A crank lifts a manipulator's forearm through a hollow link that is pressed with up to 140 kN. This part is one of the link's two side walls. Taking the lower pin as datum, a bearing sleeve 120 mm across passes through both walls there, and a 130 mm square cross tube closes the link from 1,075 mm upward. The two walls stand 100 mm apart, joined by strips front and back. At its lower end the link swings between crank faces 150 mm apart. Annual quantity: 40.

Half of 140 kN falls on each wall. I cut it from 15 mm S355 plate with a stem 120 mm deep, so even without help from the strips the straight stem sees 70,000 / (120 × 15) = 39 MPa. Lower down, the belly's extra depth lies all on one side of the line between the pins. Where the wall is 180 mm deep its middle is 30 mm off that line, and the front edge sees 70,000 / (180 × 15) + 70,000 × 30 × 6 / (15 × 180²) = 52 MPa, still far below the 355 MPa at which S355 yields. Against buckling the strips are needed: alone between sleeve and tube, with its ends free to turn, a wall would bow sideways at π² × 210,000 × (120 × 15³ / 12) / 1,015² = 68 kN, just under its share. They tie the two walls into a box, so no link may be loaded before they are welded in. Two such walls and the space between them make 130 mm, which leaves 10 mm to the crank's face on each side.

The lower eye has a radius of 85 mm round a 120.2 mm hole. That leaves 25 mm of steel outside the sleeve and room for its weld. The upper end is cut square to butt against the cross tube.

The back edge runs straight for the upper part, then slopes out from 620 mm down to a deep belly beside the eye. The whole outline, including that curve, comes from one cut, and its edges are broken by 0.5 mm.

CAD program (build123d, mm):

```python
"""Front link side, drawn lying flat: the lower pin's axis is z, x runs up the link and +y is its back."""

import math
from collections import namedtuple
from build123d import *

Lobe = namedtuple("Lobe", "x y r")  # a round that an outline wraps


def polar(r, angle, about=(0, 0)):
    return about[0] + r * math.cos(math.radians(angle)), about[1] + r * math.sin(math.radians(angle))


def circle_of(count, r, first=0, about=(0, 0)):
    return [polar(r, first + 360 * k / count, about) for k in range(count)]


END_PLAY = 0.5
Size = namedtuple("Size", "pin seat boss flange bush screws play", defaults=(END_PLAY,))  # pin, bush seat, boss and bush flange diameters; bush length; screw spots
LINK = Size(70, 80, 120, 100, 44, circle_of(3, 46))
WELD_GAP = 0.1  # the cut hole is dressed to take the sleeve, and the weld, laid in a bevel on each side, bridges what is left
EDGE_BREAK = 0.5  # on the cut edges that a hand meets; small pieces are tumbled instead
STEM_T = 15
STEM_HALF = 60
FORK_AT = 1075
STEM_KNEE, STEM_BELLY = (620, STEM_HALF), (110, 135)


def runs(nodes, closed):
    """The straight runs of a path through corners (x, y), rounded corners (x, y, r) and lobes: start, end and direction of each."""
    rounds = [(Vector(n[0], n[1]), n.r if isinstance(n, Lobe) else 0) for n in nodes]
    out = []
    for (a, ra), (b, rb) in zip(rounds, rounds[1:] + rounds[:closed]):
        way = (b - a).normalized().rotate(Axis.Z, -math.degrees(math.asin((rb - ra) / (b - a).length)))
        right = way.rotate(Axis.Z, -90)
        out.append([a + right * ra, b + right * rb, way])
    for k, node in enumerate(nodes):
        if len(node) == 3 and not isinstance(node, Lobe):
            trim = node[2] * math.tan(math.radians(out[k - 1][2].get_angle(out[k][2])) / 2)
            out[k - 1][1] -= out[k - 1][2] * trim
            out[k][0] += out[k][2] * trim
    return out


def edges(lines, closed, left=0):
    """Those runs, moved to their left, and the arcs between them."""
    lines = [(a + way.rotate(Axis.Z, 90) * left, b + way.rotate(Axis.Z, 90) * left, way) for a, b, way in lines]
    arcs = [Edge.make_tangent_arc(p[1], p[2], q[0]) for p, q in zip(lines, lines[1:] + lines[:closed]) if (p[1] - q[0]).length > 1e-6]
    return [Edge.make_line(a, b) for a, b, _ in lines] + arcs


def upward(face):
    return face if face.normal_at().Z > 0 else -face


def outline(nodes, grow=0):
    """A face inside those nodes, taken anticlockwise. Only an outline that is rounded all over can grow."""
    return upward(Face(Wire(edges(runs(nodes, True), True, -grow))))


def bore(d, *spots):
    """Through holes along z."""
    with Locations(*spots or [(0, 0)]):
        Hole(d / 2)


def break_edges(piece, upright=()):
    """Chamfers every edge of the lowest and of the highest face, as far as the piece is built, and the upright edges that are given."""
    levels = piece.faces().filter_by(Plane.XY).group_by(Axis.Z)
    chamfer([*levels[0].edges(), *levels[-1].edges(), *upright], EDGE_BREAK)


def boss_holes(size, *spots):
    bore(size.boss + 2 * WELD_GAP, *spots)


STEM_FRONT = (120, FORK_AT)

with BuildPart() as piece:
    extrude(outline([Lobe(0, 0, 85), (STEM_FRONT[0], -STEM_HALF, 100), (FORK_AT, -STEM_HALF), (FORK_AT, STEM_HALF), (*STEM_KNEE, 60), (*STEM_BELLY, 100)]),
            amount=STEM_T)
    break_edges(piece)
    boss_holes(LINK, (0, 0))

result = piece.part
```
